Design the former for a solenoid coil: 1,820 turns of 0.212 mm enamelled wire, at a fill of no more than 0.58. The finished winding may be 28.3 mm across, plus tape of 0.15 mm.

The coil slides over a 16 mm tube and stands on a steel washer, 31.2 mm across. Heights are from the washer's top.

- A steel yoke surrounds it: 29.2 mm inside, 31.2 mm outside, ceiling at 26.1 mm. A 17 × 1 O-ring under the ceiling must press the coil down, squeezed by about 20%.
- The yoke has one slot, 6 mm wide and 5 mm high from the washer.
- Outside the slot the wire ends meet two 0.8 mm solder pins, 2.5 mm apart, whose leads go downward. An 8 mm wide wire way lies below, from 15 mm off the axis, its top at −2.65 mm. A cover wall stands 20.5 mm off the axis.

The coil must not turn. Allow for 130 °C at the winding, an estimate still to be tested. Volume is 1,500 a year.

The wire fixes the window. 1,820 turns of 0.0353 mm² are 64 mm² of copper; a window 5.1 mm deep and 22.8 mm high has 116 mm², a fill of 0.55.

PBT-GF30 insulates, stands the coil's heat and the soldering of the pins, and moulds in thin walls. The barrel is 18.1 mm outside and 16.2 mm at its narrowest inside. The bore is drafted 0.6° from both ends, so the wall stays above 0.8 mm; drafted one way, it would thin to about 0.7 mm. The cheeks slope by 0.15 mm to release the mould's slides, and join the barrel with 0.45 mm radii.

The overall height of 25.3 mm leaves 0.8 mm under the yoke for the 1 mm O-ring.

A lug 5.6 mm wide passes through the yoke's slot and hangs down to −4 mm, into the wire way, which stops the coil turning. It holds the pins 17.6 mm off the axis. A groove 0.5 mm deep in the lower cheek takes the wire's start out beneath the winding.

The part in build123d (millimetres):

```python
"""Bobbin. Its lug carries the pins out through the yoke, and hangs in the wire way below, which keys bobbin and yoke."""

from math import radians, tan
from build123d import *

ONWARD = (Align.MIN, Align.CENTER, Align.MIN)
DRAFT = 0.6
TUBE_D = 16
BOBBIN_H, BOBBIN_D, LOWER_CHEEK, UPPER_CHEEK, CHEEK_SLOPE = 25.3, 28.9, 1.4, 1.1, 0.15
BARREL_D = 18.1
CHEEK_R = 0.45  # half the barrel's wall
LUG_W, LUG_L, LUG_DROP, WIRE_GROOVE = 5.6, 3, 4, (2, 0.5)
PIN_R = 17.6
PIN_HOLE = 0.85
PIN_PITCH = 2.5


def half_section(*points):
    """The face that a turned piece is revolved from, given as (diameter, z) corners."""
    with BuildSketch(Plane.XZ) as sketch:
        Polygon(*[(d / 2, z) for d, z in points], align=None)
    return sketch.sketch


waist, rim, top = TUBE_D + 0.2, LOWER_CHEEK - CHEEK_SLOPE, BOBBIN_H - UPPER_CHEEK
mouth, (groove_w, groove_depth) = waist + BOBBIN_H * tan(radians(DRAFT)), WIRE_GROOVE
with BuildPart() as part:
    revolve(half_section((mouth, 0), (BOBBIN_D, 0), (BOBBIN_D, rim), (BARREL_D, LOWER_CHEEK), (BARREL_D, top),
                         (BOBBIN_D, top + CHEEK_SLOPE), (BOBBIN_D, BOBBIN_H), (mouth, BOBBIN_H), (waist, BOBBIN_H / 2)), Axis.Z)
    mouths, roots = part.edges().filter_by(GeomType.CIRCLE).group_by(SortBy.RADIUS)[1:3]
    fillet(mouths + roots, CHEEK_R)
    with Locations((-PIN_R - LUG_L / 2, 0, 0)):
        Box(2 * LUG_L, LUG_W, rim, align=ONWARD)
    with BuildSketch(Plane.XZ):  # the wire's start passes under the winding
        with Locations((-BARREL_D / 2 - 0.1, LOWER_CHEEK - groove_depth)):
            RectangleRounded(PIN_R, LOWER_CHEEK, CHEEK_R, align=(Align.MAX, Align.MIN))
    extrude(amount=groove_w / 2, both=True, mode=Mode.SUBTRACT)
    with BuildSketch(Plane((-PIN_R, 0, 0))):
        Rectangle(LUG_L, LUG_W)
    extrude(amount=-LUG_DROP, taper=1)
    with Locations((-PIN_R, 0, 0)), GridLocations(0, PIN_PITCH, 1, 2):
        Hole(PIN_HOLE / 2)

result = part.part
```
